Design the housing for the left distance sensor on top of a robotic mower. It stands in sun and rain and carries no load but its own. Datum: ground under the rear axle; x forward, y left, z up, mm.

- It sits on the top cover at z 236 from x 179 forward. Behind that, the seat slopes up to x 146, z 256.
- It continues the cover's surfaces. At z 236 the flank is at y 145 and leans in 0.75 mm per mm of height; the front runs from (304, 145) to (281, 50) and leans back 0.33. Behind the housing, the cover's top climbs forward 0.4 mm per mm from x 37, z 211.
- The cover's raised middle, with the control panel, ends at y 56.
- 3.9 mm screws come up through the cover at (196, 74) and (236, 118).
- The sensor sits in a rubber sleeve of Ø19.6. The sleeve's collar, Ø22 and 1.5 mm thick, bears on the housing's outside, centred at (274, 86, 259.5). The sensor's face is flush with the collar's front, turned 13° toward the centre line and 1° up, and needs a free view ahead.
- A satellite antenna's rim is at z 305; stay well below it.
- Yearly need: 20,000.

Sun and colour decide the material: ASA, injection moulded as a shell of 2.5 mm that is open below.

The flank and front carry on the cover's slopes, and a 6 mm radius blends the roof into the flank. The roof stops at z 275, 30 mm under the antenna's rim. There is a gap of 0.4 mm at the foot of the inner side and 0.8 mm, measured along x, at the sloping rear seam, so moulding scatter doesn't make the edges clash.

In front of the sensor the shell is cut back to a flat face, turned 13° inward, with a floor at z 245. The recess is open above and ahead, which keeps the view free.

The sensor's hole is Ø19, so it squeezes the sleeve by 0.6 mm. It runs straight forward along x although the face is turned, so a single slide can form it. Two bosses inside take the screws from below, and none shows.

The part in CadQuery (millimetres):

```python
"""Left pod."""

import math
import cadquery as cq

THIN = 2.5
GAP = 0.4
TAPPING = {2.9: (2.3, 3.3, 6), 3.9: (3.1, 4.3, 7.6), 4.8: (3.8, 5.3, 9)}
SHELF_Z = 211
RAMP_X = 37
RAMP = 0.4
SEAM_Z, POD_TOP, POD_Y, POD_BLEND = 236, 275, 56, 6
SHOULDER_PLAN = [(304, 145), (281, 50)]  # the brow's left half, at the pods' seam
FLANK_LEAN, BROW_LEAN = 0.75, 0.33
POD_SEAM = [(146, 256), (179, SEAM_Z)]
SONAR_AT, SONAR_TURN = (274, 86, 259.5), 13
POD_SCREWS = [(196, 74), (236, 118)]


def slope(degrees):
    return math.tan(math.radians(degrees))


def moved_in(points, by):
    """The counterclockwise convex outline with its sides moved inward, each by its own amount; corner radii stay concentric.

    A corner is (x, y) or (x, y, radius); side k runs from corner k to the next."""
    sides = [cq.Vector(q[0] - p[0], q[1] - p[1]).normalized() for p, q in zip(points, points[1:] + points[:1])]
    normals, out = [cq.Vector(-s.y, s.x) for s in sides], []
    for k, p in enumerate(points):
        m, n, a, b = normals[k - 1], normals[k], by[k - 1], by[k]
        det = m.x * n.y - m.y * n.x
        r = max(p[2] - (a + b) / 2, 0.6) if len(p) > 2 else 0
        out.append((p[0] + (a * n.y - b * m.y) / det, p[1] + (b * m.x - a * n.x) / det, r))
    return out


def outline(plane, points):
    """The outline of lines and corner arcs, drawn on the workplane."""
    for k, p in enumerate(points):
        here, before, after = (cq.Vector(q[0], q[1]) for q in (p, points[k - 1], points[(k + 1) % len(points)]))
        u, v, r = (before - here).normalized(), (after - here).normalized(), p[2]
        half = u.getAngle(v) / 2
        start = here + u * (r / math.tan(half))
        plane = plane.lineTo(start.x, start.y) if k else plane.moveTo(start.x, start.y)
        if r:
            middle = here + (u + v).normalized() * (r / math.sin(half) - r)
            plane = plane.threePointArc(middle, here + v * (r / math.tan(half)))
    return plane.close()


def leaning(points, at, leans, z0, z1, wall=0):
    """A body from z0 to z1 that has the outline at the height at; its sides lean in by leans (run over rise) and lie wall further in."""
    rings = []
    for z in (z0, z1):
        by = [t * (z - at) + wall * math.hypot(1, t) for t in leans]
        rings.append(outline(cq.Workplane("XY", origin=(0, 0, z)), moved_in(points, by)).val())
    return cq.Workplane(obj=cq.Solid.makeLoft(rings, True))


def side_plane():
    """The plane for side profiles (x, z), which are drawn toward the centre line."""
    return cq.Workplane("XZ", origin=(0, 260, 0))


def turned(profile, at):
    """A half section (r, z), revolved about z."""
    return cq.Workplane("XZ", origin=(at[0], at[1], 0)).polyline(profile).close().revolve(360, (0, 0, 0), (0, 1, 0))


def boss(at, tip, root, screw):
    r = TAPPING[screw][2] / 2
    return turned([(0, tip), (r, tip), (r + (root - tip) * slope(0.6), root), (0, root)], at)


def pilot(at, tip, floor, screw):
    """A screw's pilot hole, with its lead-in and draft."""
    r = TAPPING[screw][0] / 2
    return turned(
        [(0, tip - 1), (r + 0.4, tip - 1), (r + 0.4, tip), (r, tip + 0.5), (r - (floor - tip) * slope(0.55), floor), (0, floor)],
        at,
    )


def pod_body(wall):
    # the inner side, the brow and the flank
    (x1, y1), (x0, y0) = SHOULDER_PLAN
    y = POD_Y + GAP
    plan = [(130, y), (x0 + (y - y0) * (x1 - x0) / (y1 - y0), y), (x1, y1), (130, y1)]
    pod = leaning(plan, SEAM_Z, [slope(2), BROW_LEAN, FLANK_LEAN, 0], 220, 290, wall)

    # the ramp and the roof
    roof = [(RAMP_X, 90), (400, 90), (400, POD_TOP), (RAMP_X + (POD_TOP - SHELF_Z) / RAMP, POD_TOP, 40), (RAMP_X, SHELF_Z)]
    pod = pod.intersect(outline(side_plane(), moved_in(roof, [wall] * len(roof))).extrude(260))

    if not wall:  # the blend between roof and flank
        pod = (
            pod.edges()
            .filter(lambda e: e.BoundingBox().zmin > SEAM_Z and e.BoundingBox().ymin > 110 and e.BoundingBox().xlen > 5)
            .fillet(POD_BLEND)
        )

    x, y, z = SONAR_AT
    mouth = leaning([(0, -20, 2), (60, -30), (60, 26), (0, 18, 2)], z, [-0.1, 0, -0.1, -slope(1)], 245 - wall, 290, -wall)
    return pod.cut(mouth.rotate((0, 0, 0), (0, 0, 1), -SONAR_TURN).translate((x, y, 0)))


turn = math.radians(SONAR_TURN)
SONAR_FACE = cq.Plane(
    origin=SONAR_AT,
    xDir=(math.sin(turn), math.cos(turn), 0),
    normal=(math.cos(turn), -math.sin(turn), slope(1)),
)

cavity = pod_body(THIN)
for p in POD_SCREWS:
    cavity = cavity.cut(boss(p, SEAM_Z, 280, 3.9).cut(pilot(p, SEAM_Z, 281, 3.9)))
pod = pod_body(0).cut(cavity)

(x0, z0), (x1, z1) = POD_SEAM
pod = pod.intersect(
    side_plane()
    .polyline([(2 * x0 - x1 + 0.8, 2 * z0 - z1), (x1 + 0.8, z1), (380, z1), (380, 310), (2 * x0 - x1, 310)])
    .close()
    .extrude(260)
)

# the sonar's hole runs along x, through the leaning wall
disc = cq.Face.makeFromWires(cq.Workplane(SONAR_FACE).workplane(offset=-THIN / 2).circle(9.5).val())
front, back = (cq.Workplane(obj=cq.Solid.extrudeLinear(disc, cq.Vector(d, 0, 0))) for d in (2, -2))
pod = pod.cut(front.union(back))

result = pod
```
